Needed at 30,000 a year, this part turns the outward push of three rollers into closing force in a kart's engine pulley. Its underside is the datum, and a sliding hub 52 mm across stops there at idle. It sits on a post with a 33 mm thread and two flats 28.5 mm apart, clamped under a cover. Each roller has a waist 16 mm in diameter and 15.6 mm long, with 0.5 mm radii in its corners. At idle the waist's centre is at radius 38.3 mm, 11.1 mm below the datum; it must move 14.7 mm outward and 14.7 mm down together. At 3,600 rpm each roller, at the end of its travel, pushes with 815 N outward and 815 N upward while its waist slides on the part. The three rollers also take 18 N m from it. The cover's skirt leaves a radius of 69.5 mm, and oil is not allowed.

Equal travel outward and down calls for 45° ramps, so three arms are bent down from one plate. Sliding without oil needs a hard face under a dry film: 42CrMo4, stamped, bent, hardened to 46 HRC, then phosphated and coated with MoS2.

The arms are 15 mm wide, which leaves 0.3 mm each side in the roller's waist. But the waist's corner radii leave only 15.6 - 2 × 0.5 = 14.6 mm of it flat, so arms with sharp edges would ride on the radii by 0.2 mm each side. The plate's lower edge is therefore rounded 0.8 mm before hardening, all round, as a rounding of the ramps alone would end in a step at the root, where bending is worst. Each ramp keeps 15 - 2 × 0.8 = 13.4 mm of flat. Even with an arm against the side of the waist, this reaches 13.4 / 2 + 0.3 = 7.0 mm from the waist's middle, inside the 7.3 mm that is flat there. The rounding takes at most 0.4 mm from the rim of the hub's stop. Thickness comes from bending at the root with the roller fully out: 815 × (28 + 24) / (15 × 8²/6) = 265 MPa at 8 mm. The side load and the 8 mm root fillets' notch effect come on top, which the hardened steel has room for.

The inside bend radius is 18 mm. It ends at radius 43.8 mm, just before the waist's first contact at 44.0, so the roller always bears on a straight ramp. The tips, rounded 4 mm, stay 1.9 mm clear of the skirt.

A flatted hole with 0.2 mm of play takes the torque from the post.

CAD program (CadQuery, mm):

```python
"""Drive plate."""

from math import atan2, cos, degrees, hypot, radians, sin, tan
import cadquery as cq

LOOSE = 0.2
FLATS = 28.5
THREAD_D = 33
RAMP, RAMP_KNEE, RAMP_L, RAMP_TIP = 45, 38.5, 33, 4  # the ramps carry the rollers alone; their tips stay 2 clear of the cover's skirt
RAMP_T, RAMP_W, RAMP_BEND, RAMP_ROOT, RAMP_FILLET, RAMP_WEB = 8, 15, 18, 26, 8, 31  # hardened drive plate
RAMP_EDGE = 0.8  # rounding of the lower edge, which clears the corner radii of the rollers' waists
THIRDS = (0, 120, 240)


def polar(r, angle):
    return r * cos(radians(angle)), r * sin(radians(angle))


def three_arms(half, web):
    """Corners (x, y) of a plate: half an arm from root to tip, mirrored and repeated, with a web between the arms."""
    arm = [(x, -y) for x, y in half] + half[::-1] + [polar(web, 60)]
    return [polar(hypot(x, y), degrees(atan2(y, x)) + a) for a in THIRDS for x, y in arm]


def at_radius(r):
    """Picks the edges whose centres lie at radius r from the Z axis."""
    return lambda edge: abs(hypot(edge.Center().x, edge.Center().y) - r) < 0.01


def flatted_hole(depth):
    flats = cq.Workplane("XY").rect(FLATS + LOOSE, 2 * THREAD_D).extrude(depth)
    return cq.Workplane("XY").circle((THREAD_D + LOOSE) / 2).extrude(depth).intersect(flats)


root = RAMP_KNEE - RAMP_BEND * tan(radians(RAMP / 2))
tip_x, tip_z = RAMP_KNEE + polar(RAMP_L, -RAMP)[0], polar(RAMP_L, -RAMP)[1]


def bend(r, angle):
    """Point on the ramp's bend, at an angle from its start."""
    x, z = polar(r, 90 - angle)
    return root + x, z - RAMP_BEND


plate = (
    cq.Workplane("XY")
    .polyline(three_arms([(RAMP_ROOT, RAMP_W / 2), (root, RAMP_W / 2)], RAMP_WEB))
    .close()
    .extrude(RAMP_T)
)
plate = plate.edges("|Z").filter(at_radius(RAMP_WEB)).fillet(12)
plate = plate.edges("|Z").filter(at_radius(hypot(RAMP_ROOT, RAMP_W / 2))).fillet(RAMP_FILLET)
plate = plate.cut(flatted_hole(RAMP_T))

ramp = (
    cq.Workplane("XZ")
    .moveTo(RAMP_ROOT, 0)
    .lineTo(root, 0)
    .threePointArc(bend(RAMP_BEND, RAMP / 2), bend(RAMP_BEND, RAMP))
    .lineTo(tip_x, tip_z)
    .lineTo(tip_x + RAMP_T * sin(radians(RAMP)), tip_z + RAMP_T * cos(radians(RAMP)))
    .lineTo(*bend(RAMP_BEND + RAMP_T, RAMP))
    .threePointArc(bend(RAMP_BEND + RAMP_T, RAMP / 2), (root, RAMP_T))
    .lineTo(RAMP_ROOT, RAMP_T)
    .close()
    .extrude(RAMP_W / 2, both=True)
    .faces(">X")
    .edges("#Y")
    .fillet(RAMP_TIP)
)
for a in THIRDS:
    plate = plate.union(ramp.rotate((0, 0, 0), (0, 0, 1), a))

result = plate.edges("<Z").fillet(RAMP_EDGE)  # from the tips it runs on round the whole lower edge, which is tangent throughout
```
